This is the "face" of a cleaning robot: one cover that holds the view of four cameras and closes an opening in the plastic cowl and in the shield before it. Heights are from the colour camera's axis, on the centre line; depths are from the cowl's front face.

- Colour camera: level, lens barrel 15 mm.
- Upper depth camera: front 90 × 25 mm, at +65, 14 behind, level.
- Lower depth camera: the same size, at −88, 16 ahead, looking 45 degrees down.
- Both depth cameras' lenses lie within 33 mm of the centre.
- Panoramic camera: 22 mm thread, at +215, 53 behind, looking up.
- Opening: half width 58 at −116, 110 at −12, 114 at +183, then a neck from 34 at +194 to 25 at +218; a foam tape fills 2 mm all round.
- The shield is 3 mm thick. Its outside is 4 ahead of the cowl down to −27, then slopes out to 22 ahead at −45 and below; below −51 the opening is in the shield alone.
- A steady bracket 39 behind has 4.5 mm holes at ±56, at −26 and +65.
- A contact strip 58 ahead must touch first.
- Splashes and knocks; 200 a year.

Three viewing directions, screw points and a sealed rim in one cover call for a moulding, and at about 330 mm tall it still suits a modest tool. PC-ABS stands knocks. The walls are 2.5 mm, and the skirt that the foam tape grips has 1 degree of draft.

The form follows the cameras. A rimmed tray carries a pad for the colour lens, with a 16 mm hole. Above it a flared recess ends in an 86 × 18 mm window. Below, a brow brings an 86 × 12 mm window out to the camera that looks down; it reaches 33 mm ahead, so the contact strip stays 25 mm in front. All three openings lie along the mould's pull. Only the 22.3 mm hole on top of the turret needs a slide.

Four bosses reach back to the bracket, with holes 3.4 mm wide that narrow to 2.8 over 30 mm. Tapping screws enter them from behind, so the face shows none. Inside corners are R1.25, and R1 in the tight channel behind the rim and at the bosses' roots.

The three openings leave gaps of 0.3 to 0.5 mm to their cameras, which would let splashes behind the cover, so foam closes them. The upper depth camera has a frame of soft microcellular polyurethane foam stuck on its front, 3 mm wide and 0.8 mm thick; the cover squeezes it to 0.5 mm. Round the colour camera's barrel goes a strip of closed-cell foam 3 mm thick and 6 mm wide, flush with the barrel's tip. The back of the pad squeezes it by 1.5 mm; foam thin enough for the hole itself would be pushed off as the cover goes on. The same strip goes round the lower depth camera's body, 1.5 mm proud of its front, and the brow squeezes it by 1.2 mm. That front has round ends, and the window's lower corners reach 0.2 mm past them, so foam on the front would leave them open.

The rim ends 21 mm ahead, for the lower camera's sake. Its lower inner edge is 5 mm ahead of that camera's front and 18.5 mm below its centre, so it cuts the view at 75 degrees down, 30 below the axis; depth cameras of this size see about 29. A rim 26 mm ahead, proud of the shield, would leave only 16. At 21 mm it still reaches 2 mm past the shield's back, so the foam tape keeps its grip.

The part in build123d (millimetres):

```python
"""Sensor housing. z points up and the robot faces -y; the colour camera's axis is at z = 947, the cowl's front face at y = -520."""

import functools
import math
from build123d import *

CUT, COMMON = Mode.SUBTRACT, Mode.INTERSECT
FACE_Y, CHIN_Y, CHIN_Z, CHIN_R = -520, -512, 540, 600  # the brow stays 25 behind the contact strip
BROW_Z, BROW_R, BROW_LEAN = 945, 220, 35
COWL_Z = 345
SHIELD_GAP = 1.2  # between the cowl and the shield
TEE_HIGH = 18  # the shield's lower part stands this much further ahead
HOUSING_EDGE = [(58, 832, 14), (109, 935, 60), (112, 1128, 5), (94, 1128, 4), (88, 1139, 4)]
TURRET_Y, TURRET_Z, TURRET_TOP = FACE_Y + 53, 1100, 1162
DISH_Y, DISH_EDGE = FACE_Y + 20, [(12, 1102), (56, 1105, 6), (78, 1170)]  # the forehead is dished on both sides of the turret
EYE_Y, EYE_Z, LENS_Z = FACE_Y + 14, 1012, 947
DOWN_Y = FACE_Y - 16
DOWN_Z = 859
HOUSING_SCREWS = (56, (921, 1012))
HOUSING_BACK = 9
SHELL = 2.5
CAMERA_Y = FACE_Y + 39
CORNER_R, TIGHT_R = SHELL / 2, 1  # inside corners of the PC-ABS mouldings; the channel behind the housing's rim has room for 1 only
PANEL_HOLE = 22.3


def sin(angle):
    return math.sin(math.radians(angle))


def cos(angle):
    return math.cos(math.radians(angle))


def tan(angle):
    return math.tan(math.radians(angle))


def both(half):
    """A whole outline from its right half, given from the bottom up."""
    return [*half, *[(-c[0], *c[1:]) for c in reversed(half)]]


def grid(us, vs):
    return [(u, v) for u in us for v in vs]


def rect(u0, u1, v0, v1, r=0):
    return [(u0, v0, r), (u1, v0, r), (u1, v1, r), (u0, v1, r)]


def inset(corners, by):
    """An anticlockwise outline with its sides moved inward, all alike or each by its own amount."""
    count = len(corners)
    steps = by if isinstance(by, list) else [by] * count
    points = [Vector(*c[:2]) for c in corners]
    ways = [(points[(k + 1) % count] - points[k]).normalized() for k in range(count)]
    moved = []
    for k, corner in enumerate(corners):
        turn = ways[k - 1].cross(ways[k]).Z
        point = points[k] + (ways[k] * steps[k - 1] - ways[k - 1] * steps[k]) / turn
        radius = max(corner[2] - math.copysign(1, turn) * steps[k], 0) if corner[2:] and corner[2] else 0
        moved.append((point.X, point.Y, radius))
    return moved


def outline(corners):
    """A sketch through corners (u, v) or (u, v, radius)."""
    points, ends = [Vector(*c[:2]) for c in corners], []
    with BuildSketch() as sketch:
        with BuildLine():
            for k, (corner, point) in enumerate(zip(corners, points)):
                back, on = (points[k - 1] - point).normalized(), (points[(k + 1) % len(points)] - point).normalized()
                radius, half = corner[2] if corner[2:] else 0, back.get_angle(on) / 2
                ends.append((point + back * radius / tan(half), point + on * radius / tan(half)))
                if radius:
                    ThreePointArc(ends[k][0], point + (back + on).normalized() * (radius / sin(half) - radius), ends[k][1])
            for k in range(len(ends)):
                if (ends[k][0] - ends[k - 1][1]).length > 1e-6:
                    Line(ends[k - 1][1], ends[k][0])
        make_face()
    return sketch.sketch


def across(axis, lo, hi):
    """The sketch plane square to an axis: (y, z) across x, (x, z) across y, (x, y) across z."""
    lo, hi = sorted((lo, hi))
    return axis.offset(lo) if isinstance(axis, Plane) else {"x": Plane.YZ.offset(lo), "y": Plane.XZ.offset(-hi), "z": Plane.XY.offset(lo)}[axis]


def prism(axis, lo, hi, corners, mode=Mode.ADD):
    plane = across(axis, lo, hi)
    return extrude(plane * outline(corners), abs(hi - lo), dir=plane.z_dir, mode=mode)


def block(x0, x1, y0, y1, z0, z1, r=0, mode=Mode.ADD):
    return prism("z", z0, z1, rect(x0, x1, y0, y1, r), mode)


def rounds(axis, lo, hi, d, spots=((0, 0),), mode=Mode.ADD):
    with BuildSketch(across(axis, lo, hi)) as sketch:
        with Locations(*spots):
            Circle(d / 2)
    return extrude(sketch.sketch, abs(hi - lo), mode=mode)


def holes(axis, lo, hi, d, spots=((0, 0),)):
    return rounds(axis, lo, hi, d, spots, CUT)


def turned(profile, at=Location(), mode=Mode.ADD):
    """A profile (radius, z) revolved about z."""
    body = Solid.revolve((Plane.XZ * outline(profile)).face(), 360, Axis.Z)
    return add(at * body, mode=mode)


def taper(axis, stations, mode=Mode.ADD):
    """A ruled body through outlines (place along the axis, corners)."""
    return loft([across(axis, at, at) * outline(corners) for at, corners in stations], ruled=True, mode=mode)


def bevelled(plane, corners, lo, hi, runs, mode=Mode.ADD):
    """A block on an outline whose sides lean in by runs for each millimetre of height."""
    runs = runs if isinstance(runs, list) else [runs] * len(corners)
    a, b = ([plane.from_local_coords((u, v, high)) for u, v, _ in inset(corners, [run * high for run in runs])] for high in (lo, hi))
    return add(Solid(Shell([Face(Wire.make_polygon(points)) for points in (a[::-1], b, *[(a[k - 1], a[k], b[k], b[k - 1]) for k in range(len(a))])])), mode=mode)


def creases(shape):
    """The edges of a body at which its faces meet at an angle."""
    faces = {}
    for face in shape.faces():
        for edge in face.edges():
            faces.setdefault(edge, []).append(face)
    return [e for e, f in faces.items() if len(f) == 2 and f[0].normal_at(e @ 0.5).get_angle(f[1].normal_at(e @ 0.5)) > 1]


def sharp_corners(shape, inside=True):
    """The edges at which a body's faces turn by more than 30 degrees: its inside corners, or its outside ones."""
    sides = {}
    for face in shape.faces():
        for edge in face.edges():
            sides.setdefault(edge, []).append(face.normal_at(edge @ 0.5))
    return [e for e, n in sides.items() if len(n) == 2 and n[0].get_angle(n[1]) > 30 and (n[0].cross(n[1]).dot(e % 0.5) < 0) == inside]


def at(point, z=(0, 0, 1), x=None):
    """The place of a piece whose own z points along z."""
    return Plane(point, x or ((0, 1, 0) if abs(Vector(z).X) > 0.999 else (1, 0, 0) if abs(Vector(z).X) < 1e-9 else None), z).location


LEFT = (1, 0, 0)
FRONT = (0, -1, 0)


def mirrored(u, vs):
    """Spots at -u and u, for one v or several."""
    return grid((-u, u), vs if isinstance(vs, tuple) else [vs])


def face_line(out):
    """The side view of the face, moved outward by out."""
    knee = BROW_Z + BROW_R * tan(BROW_LEAN / 2)
    chin = CHIN_Y + (CHIN_Y - FACE_Y) * 150 / (CHIN_Z - COWL_Z)
    return inset([(chin, COWL_Z - 150), (0, COWL_Z - 150), (0, 1350), (FACE_Y + (1350 - knee) * tan(BROW_LEAN), 1350), (FACE_Y, knee, BROW_R), (FACE_Y, CHIN_Z, CHIN_R)],
                 -out)


def face_body(out, half, run, fall):
    """The face, flat across to half and bevelled beyond."""
    with BuildPart() as part:
        taper("x", [(-half - run, face_line(out - fall)), (-half, face_line(out)), (half, face_line(out)), (half + run, face_line(out - fall))])
    return part.part


TEE_Y = FACE_Y - SHIELD_GAP - TEE_HIGH
TURRET_SEAT = Plane((0, TURRET_Y, TURRET_TOP), LEFT, (0, -sin(1), cos(1)))


def drawn(corners, y, angle=1, span=(FACE_Y - 40, FACE_Y + 125), mode=Mode.ADD):
    """A body along y that has this outline at y and narrows toward the front."""
    return taper("y", [(end, inset(corners, (y - end) * tan(angle))) for end in span], mode)


@functools.cache
def turret_body(wall=0):
    turret = inset(both([(12, TURRET_Z - 34), (27, TURRET_Z - 26), (33, TURRET_Z - 3), (47, TURRET_Z + 1), (23, TURRET_TOP + 1)]), wall)
    with BuildPart() as part:
        turned([(0, turret[0][1]), *turret[:5], (0, turret[4][1])], Pos(0, TURRET_Y))
        block(-60, 60, TURRET_Y, 0, 1000, 1200, mode=CUT)
        bevelled(Plane.XZ.offset(-TURRET_Y), turret, -70, 0, tan(1))
        split(bisect_by=TURRET_SEAT.offset(-wall), keep=Keep.BOTTOM)
        if wall:
            fillet(part.edges().filter_by_position(Axis.Z, turret[3][1] - 1, turret[3][1] + 1), CORNER_R)
    return part.part


def housing_skirt(wall=0, mode=Mode.ADD):
    return drawn(inset(both([(x, z, max(r, 5)) for x, z, r in HOUSING_EDGE]), wall), FACE_Y + 55, mode=mode)


@functools.cache
def housing_body(wall=0):
    """The sensor housing as seen from the front, filled behind: a rimmed tray with forehead, lens pad, brow and turret."""
    rim_y, floor_y, back = TEE_Y - 1.8, FACE_Y + 4, FACE_Y + 145  # further ahead, the rim would cut the lower camera's view
    with BuildPart() as recess:
        drawn(inset(both([(*HOUSING_EDGE[0][:2], 18), HOUSING_EDGE[1], (113, 1200)]), 9 - wall), FACE_Y + 5, -1)
        prism("x", -120, 120, face_line(-4 - wall), CUT)
    with BuildPart() as forehead:
        add(face_body(17 - wall, 80 - 0.6 * wall, 13, 24))
        fillet([e for e in creases(forehead.part) if 70 < abs(e.center().X) < 81 and e.center().Y < -400], 8 - wall)
        prism("x", -120, 120, inset([(FACE_Y - 35, 984), (FACE_Y + 25, 970), (back, 970), (back, 1160), (FACE_Y - 35, 1160)], wall), COMMON)
        dish = inset(both(DISH_EDGE), -wall)[:3]
        turned([(0, dish[0][1]), *dish, (0, dish[2][1])], Pos(0, DISH_Y), CUT)
        housing_skirt(wall, COMMON)
    with BuildPart() as brow:
        prism("x", -110, 110, inset([(FACE_Y + 15, 824), (FACE_Y + 15, 920), (FACE_Y - 14, 913, 6), (FACE_Y - 34, 873, 5)], wall))
        bevelled(Plane.XZ.offset(20 - FACE_Y), inset(both([(50, 820), (56, 868), (88, 935)]), wall), -40, 20, [0.5, 0.5, 0, 0.5, 0.5, 0], COMMON)
        housing_skirt(wall, COMMON)
    with BuildPart() as part:
        prism("x", -120, 120, face_line(9 - wall))
        prism("x", -120, 120, inset([(rim_y, 820), (FACE_Y + 13, 820), (FACE_Y + 13, 981), (rim_y, 912.5, 30)], wall))
        add(recess.part, mode=CUT)
        housing_skirt(wall, COMMON)
        if wall:  # the channel behind the rim
            fillet([e for e in sharp_corners(part.part, False) if e.center().Y < FACE_Y + 120], TIGHT_R)
        add([forehead.part, brow.part])
        bevelled(Plane.XZ.offset(-floor_y), inset(both([(76, 925), (88, 966)]), wall), -6, 18 - wall, 0.25)
        bevelled(Plane.XZ.offset(3 - EYE_Y), inset(rect(-48, 48, EYE_Z - 11, EYE_Z + 11), [-k * wall for k in (1.2, 1.5, 1, 1.5)]), -wall, 32, [-0.62, -1.1, -0.3, -1.1],
                 CUT)
        add(turret_body(wall))
        fillet([e for e in sharp_corners(part.part, not wall) if e.center().Y < FACE_Y + 120 and not (wall and abs(e.center().X) > HOUSING_EDGE[-1][0])], CORNER_R)
    return part.part


with BuildPart() as room:
    add(housing_body(SHELL))
    prism("x", -130, 130, face_line(-HOUSING_BACK))
    for x, z in mirrored(*HOUSING_SCREWS):  # screw bosses
        turned([(1.7, 0), (3.8, 0), (4.4, 62), (0, 62), (0, 30), (1.4, 30)], at((x, CAMERA_Y, z), FRONT), CUT)
    fillet([e for e in creases(room.part) for spot in mirrored(*HOUSING_SCREWS) if 3.9 < math.dist(((e @ 0.5).X, (e @ 0.5).Z), spot) < 4.4], TIGHT_R)  # their roots
with BuildPart() as part:
    add(housing_body())
    add(room.part, mode=CUT)
    drawn(rect(-43, 43, EYE_Z - 9, EYE_Z + 9, 6), EYE_Y, -3, (EYE_Y - 4, EYE_Y), CUT)  # foam on the upper depth camera's front seals this window, foam round the lower one's body the next
    drawn(rect(-43, 43, DOWN_Z - 8, DOWN_Z + 4, 5), DOWN_Y, -1, (DOWN_Y - 10, DOWN_Y + 10), CUT)
    holes("y", FACE_Y - 25, FACE_Y - 5, 16, [(0, LENS_Z)])
    holes(TURRET_SEAT, -SHELL - 1, 1, PANEL_HOLE)

result = part.part
```
